- Left wall of a slope mower's welded frame. Outer face 298 mm from the centre line.
- Datum for (y, z): y forward, z up from the ground.
- Sill tube welds under it: top at z 135, y -375 to 388. Inside weld a tray, y -387 to -197 from z 158, and a 40 mm tube at (526, 205).
- Track gearbox inside and bearing housing outside, axis (-292, 230): 60 mm spigot, four M8 on an 85 mm circle at 45 degrees. Peak torque 100 N m.
- Deck-lift pivots: 28 mm spigots at (-10, 305) and (470, 305).
- Actuator bracket welds on at z 335, y 140 to 290, 263 mm from centre. Pull 1500 N along y.
- Hood: M6 nut at y 254, z 335, 275 mm from centre.
- Guard rails, M8: nuts at (-411, 369 and 414); through holes at (534, 260 and 305).
- Electrical box, M5 nuts: (-324, 354), (-215, 312). Flap rods, M6: (-407, 186), (568, 205).
- Outdoors, wet; 300 a year.

Nearly everything here is a hole at a set place in one plane, so one laser-cut sheet places every bolt and spigot without drilling jigs. The sill, tray, front tube and actuator bracket only butt against it, with no tab or slot, so a welding jig must hold them. I take 3 mm S355. The gearbox's peak puts 100 / (4 x 0.0425) = 590 N on each screw, or 25 MPa of bearing pressure in the plate.

The actuator pulls along the top edge but well inboard of it. A 35 mm flange, folded inward from y -190 to 500, meets the bracket edge to edge and takes the pull in its own plane. It also holds the hood's clinch nut. Relief slots 4 mm wide end the fold, because the plate runs on past it at both ends.

The spigot holes are 0.3 mm over size. The lower edge lies at z 135, on the sill. Beyond the main wall, metal stands only where a bolt needs it: a 45 mm column rises to z 428 for the rear rail, and an ear reaches y 586 for the front flap.

The part in build123d (millimetres):

```python
"""Side plate left."""

import math
from build123d import *

def sin(degrees):
    return math.sin(math.radians(degrees))


def cos(degrees):
    return math.cos(math.radians(degrees))


SIDES = (1, -1)  # right, left
CLEAR = {3: 3.4, 4: 4.5, 5: 5.5, 6: 6.6, 8: 9, 10: 11}  # clearance holes
CLINCH_HOLE = {4: 5.4, 5: 6.4, 6: 8.7}  # self-clinching nuts
WELD_NUT_HOLE = 10.5  # DIN 929 M8
FRAME_X, PLATE_T = 298, 3
INNER_X = FRAME_X - PLATE_T
FRAME_TOP, FRAME_FRONT, FRAME_LOW = 335, 553, 55
FLANGE_W, FLANGE_Y = 35, (-190, 500)
SILL = (20, 80)
SILL_TOP = FRAME_LOW + SILL[1]
SHIM_T = 1  # box, hood and rails go on with this much room a side, and shims take it up
DRIVE_Y, DRIVE_Z = -292, 230
REDUCER_PCD = 85
HOUSING_PILOT = 60
LIFT_Y = (-10, 470)
LIFT_Z = 305
PIVOT_SPIGOT = 28
SKIN_T, BOX_IN = 1.5, FRAME_X + SHIM_T
BOX_X = BOX_IN + SKIN_T
BOX_BOLTS = [(-324, 354), (-215, 312)]
HOOD_BOLT = (275, 254)
RAIL = 25
RAIL_Y = (-464, 506)
POST_LOW = (354, 245)
BRACKET_H = 75
BRACKET_HOLE = 28
BRACKET_PITCH = 45
BRACKETS = [(BOX_X + SHIM_T, RAIL_Y[0] + RAIL, POST_LOW[0] + BRACKET_H / 2), (FRAME_X + SHIM_T, RAIL_Y[1], POST_LOW[1] + BRACKET_H / 2)]
REAR_RAIL_BOLTS, FRONT_RAIL_BOLTS = ([(y + BRACKET_HOLE, z + t * BRACKET_PITCH / 2) for t in SIDES] for _, y, z in BRACKETS)
FLAP_AT = [(-407, 186), (568, 205)]


def outline(*points):
    """A closed outline; a third number rounds that corner."""
    stops = []
    for k, point in enumerate(points):
        here, before, after = (Vector(*p[:2]) for p in (point, points[k - 1], points[(k + 1) % len(points)]))
        if len(point) == 2:
            stops.append((here,))
            continue
        u, v, r = (before - here).normalized(), (after - here).normalized(), point[2]
        half = math.acos(u.dot(v)) / 2
        stops.append((here + u * r / math.tan(half), here + (u + v).normalized() * (r / math.sin(half) - r), here + v * r / math.tan(half)))
    edges = []
    for stop, following in zip(stops, stops[1:] + stops[:1]):
        if len(stop) == 3:
            edges.append(Edge.make_three_point_arc(*stop))
        if (stop[-1] - following[0]).length > 1e-6:
            edges.append(Edge.make_line(stop[-1], following[0]))
    face = Face(Wire(edges))
    return face if face.normal_at().Z > 0 else -face


def folded(points, t, r=None):
    """The section of a folded sheet. The metal lies to the left of the line; r is the inside radius."""
    r, line = r or t, [Vector(*p) for p in points]
    ways = [(b - a).normalized() for a, b in zip(line, line[1:])]
    lefts = [Vector(-w.Y, w.X) for w in ways]
    near, far = [tuple(line[0])[:2]], [tuple(line[0] + lefts[0] * t)[:2]]
    for k in range(1, len(line) - 1):
        turns_left = ways[k - 1].cross(ways[k]).Z > 0
        across = line[k] + (lefts[k - 1] + lefts[k]) * t / (1 + lefts[k - 1].dot(lefts[k]))
        near.append((line[k].X, line[k].Y, r + t if turns_left else r))
        far.append((across.X, across.Y, r if turns_left else r + t))
    return outline(*near, tuple(line[-1])[:2], tuple(line[-1] + lefts[-1] * t)[:2], *far[::-1])


def rect(u0, u1, v0, v1, r=0):
    return outline(*[(u, v, r) if r else (u, v) for u, v in ((u0, v0), (u1, v0), (u1, v1), (u0, v1))])


def runs(circles):
    """The outward direction, in degrees, of each straight run round circles (u, v, r) that are listed anticlockwise."""
    return [math.degrees(math.atan2(b[1] - a[1], b[0] - a[0]) - math.acos((a[2] - b[2]) / math.dist(a[:2], b[:2]))) for a, b in zip(circles, circles[1:] + circles[:1])]


def band(circles, grow=0):
    """The line of a belt round these circles."""
    ways, edges = runs(circles), []
    on = lambda c, a: Vector(c[0] + (c[2] + grow) * cos(a), c[1] + (c[2] + grow) * sin(a))
    for k, circle in enumerate(circles):
        wrap = (ways[k] - ways[k - 1]) % 360
        edges.append(Edge.make_three_point_arc(*(on(circle, ways[k - 1] + f * wrap) for f in (0, 0.5, 1))))
        edges.append(Edge.make_line(on(circle, ways[k]), on(circles[(k + 1) % len(circles)], ways[k])))
    return Wire(edges)


def prism(face, start, end, plane=Plane.XY, mode=Mode.ADD):
    """Extrudes a sketch between two offsets of a plane."""
    return extrude(plane.offset(start) * face, amount=end - start, dir=plane.z_dir, mode=mode)


def disc(d, at=(0, 0)):
    return Face(Wire.make_circle(d / 2, Plane((*at, 0))))


def holes(d, places, start, end, plane=Plane.XY):
    return extrude([plane.offset(start) * disc(d, at) for at in places], amount=end - start, dir=plane.z_dir, mode=Mode.SUBTRACT)


def slot(length, width, at=(0, 0), upright=False):
    half = [length / 2, width / 2][::-1 if upright else 1]
    circles = [(at[0] + s * (half[0] - width / 2), at[1] + s * (half[1] - width / 2), width / 2) for s in SIDES]
    return Face(band(circles))


SUB, YZ, XZ = Mode.SUBTRACT, Plane.YZ, Plane.XZ


def make_side_plate_right():
    bend = FRAME_TOP - 2 * PLATE_T
    with BuildPart() as plate:
        with BuildSketch(YZ.offset(INNER_X)):
            add(outline((-425, SILL_TOP, 20), (465, SILL_TOP, 20), (500, 181, 20), (586, 181, 12), (586, 225, 12), (FRAME_FRONT, 236, 8),
                        (FRAME_FRONT, FRAME_TOP, 6), (-280, FRAME_TOP, 10), (-310, 372, 10), (-370, 372, 10), (-393, 428, 8), (-438, 428, 8), (-438, 245, 10), (-425, 228, 10)))
            add(rect(*FLANGE_Y, bend, FRAME_TOP + 1), mode=SUB)
            for y, way in zip(FLANGE_Y, (-1, 1)):
                add(slot(20, 4, (y + way * 2, FRAME_TOP), upright=True), mode=SUB)  # bend relief
            with Locations((DRIVE_Y, DRIVE_Z)):
                Circle(HOUSING_PILOT / 2 + 0.15, mode=SUB)
                with PolarLocations(REDUCER_PCD / 2, 4, 45):
                    Circle(CLEAR[8] / 2, mode=SUB)
            with Locations(*[(y, LIFT_Z) for y in LIFT_Y]):
                Circle(PIVOT_SPIGOT / 2 + 0.15, mode=SUB)
            with Locations(*FRONT_RAIL_BOLTS):
                Circle(CLEAR[8] / 2, mode=SUB)
            with Locations(*REAR_RAIL_BOLTS):
                Circle(WELD_NUT_HOLE / 2, mode=SUB)
            with Locations(*FLAP_AT):
                Circle(CLEAR[6] / 2, mode=SUB)
            with Locations(*BOX_BOLTS):
                Circle(CLINCH_HOLE[5] / 2, mode=SUB)
        extrude(amount=PLATE_T)
        prism(folded([(FRAME_X, bend), (FRAME_X, FRAME_TOP), (FRAME_X - FLANGE_W, FRAME_TOP)], PLATE_T), -FLANGE_Y[1], -FLANGE_Y[0], XZ)
        holes(CLINCH_HOLE[6], [HOOD_BOLT], bend, FRAME_TOP)
    return plate.part


with BuildPart() as plate:
    add(make_side_plate_right())
    mirror(about=YZ, mode=Mode.REPLACE)

result = plate.part
```
